A glass lifter turns about two axes, each on a flanged spindle. Design the housing that holds the spindle's bearings and bolts to a plate.

Distances run from the spindle's front face:
- mounting plate from 16 to 31, bore 90, four M10 threads on a 106 circle;
- shaft seal 60 x 80 x 7, from 18;
- taper roller bearings 50 x 80 x 20, from 27 and to 82, large ends outward;
- locknut of 70 diameter from 82 to 96, turned with a hook spanner;
- rear plate at 85, centred by a spigot of nearly 80 diameter and 2.5 long, and on one of the two axes held by four M8 tie rods that screw into the housing on the same circle, at 45° to the others.

Loads: 4.4 kN along the axis and 800 Nm of tilting moment. Room behind the mounting plate: 134 wide. 120 a year.

With their large ends outward, the bearings' pressure centres lie about 50 mm apart, so 800 Nm puts some 16 kN on each. Spread over 80 x 20 mm of seat, that is 10 MPa, which aluminium bears easily. I turn the housing from thick 6061-T6 tube.

Both cups press against one inner rib, 15 wide, with a 72 mm bore. The seats are 79.94, for 0.06 of interference. The front seat runs on to the end and takes the seal too; the rear one is 3 mm deeper than its cup and receives the next plate's spigot.

Outside, a spigot of 89.95 fits the mounting plate, and a body of 130 holds the screws. Their heads are sunk from the back, so the rear plate lies flat. The body ends at 85, which leaves 11 of the locknut's 14 mm in the open for the spanner.

The part in OpenSCAD (millimetres):

```openscad
// Bearing housing.

$fn = 192;
eps = 0.01;

PRESS = 0.06;
TAPER_BEARING = [50, 80, 20];  // 32010 X
FRONT_BEARING_AT = 27;
REAR_BEARING_AT = 62;
MOUNT_AT = 16;
MOUNT_T = 15;
SPIGOT_D = 90;
HOUSING_D = 130;
HOUSING_END = 85;  // the locknut stands clear of it, for a hook spanner
HOUSING_RIB_D = 72;
HOUSING_PCD = 106;
HOUSING_SCREW_AT = 72;
PITCH = 1.25;  // M8
CORE = 6.8;    // M8
CLEAR = 11;    // M10
COUNTERBORE = 17.5;

seat = TAPER_BEARING[1] - PRESS;
width = TAPER_BEARING[2];
spigot = SPIGOT_D - 0.05;
face = MOUNT_AT + MOUNT_T;
edge = 1;         // chamfer on the outer rims and the front seat
seat_edge = 0.5;  // chamfer on the rear seat

module ring(pcd, count, start = 0) {
    for (k = [0 : count - 1])
        rotate([0, 0, start + 360 * k / count])
            translate([pcd / 2, 0, 0])
                children();
}

// A hole that goes down from the origin.
module hole(d, depth) {
    translate([0, 0, -depth])
        cylinder(d = d, h = depth + eps);
}

// A blind thread, drilled three pitches deeper.
module tapped(d, depth) {
    hole(d, depth);
    hole(CORE, depth + 3 * PITCH);
}

module body() {
    rotate_extrude()
        polygon([
            // spigot and housing, upwards
            [spigot / 2 - edge, MOUNT_AT],
            [spigot / 2, MOUNT_AT + edge],
            [spigot / 2, face],
            [HOUSING_D / 2 - edge, face],
            [HOUSING_D / 2, face + edge],
            [HOUSING_D / 2, HOUSING_END - edge],
            [HOUSING_D / 2 - edge, HOUSING_END],
            // bearing seats and the rib between them, downwards
            [seat / 2 + seat_edge, HOUSING_END],
            [seat / 2, HOUSING_END - seat_edge],
            [seat / 2, REAR_BEARING_AT],
            [HOUSING_RIB_D / 2, REAR_BEARING_AT],
            [HOUSING_RIB_D / 2, FRONT_BEARING_AT + width],
            [seat / 2, FRONT_BEARING_AT + width],
            [seat / 2, MOUNT_AT + edge],
            [seat / 2 + edge, MOUNT_AT]
        ]);
}

difference() {
    body();
    translate([0, 0, HOUSING_END]) {
        ring(HOUSING_PCD, 4) {
            hole(CLEAR, HOUSING_END - face + eps);
            hole(COUNTERBORE, HOUSING_END - HOUSING_SCREW_AT);
        }
        ring(HOUSING_PCD, 4, 45)
            tapped(8, 18);
    }
}
```
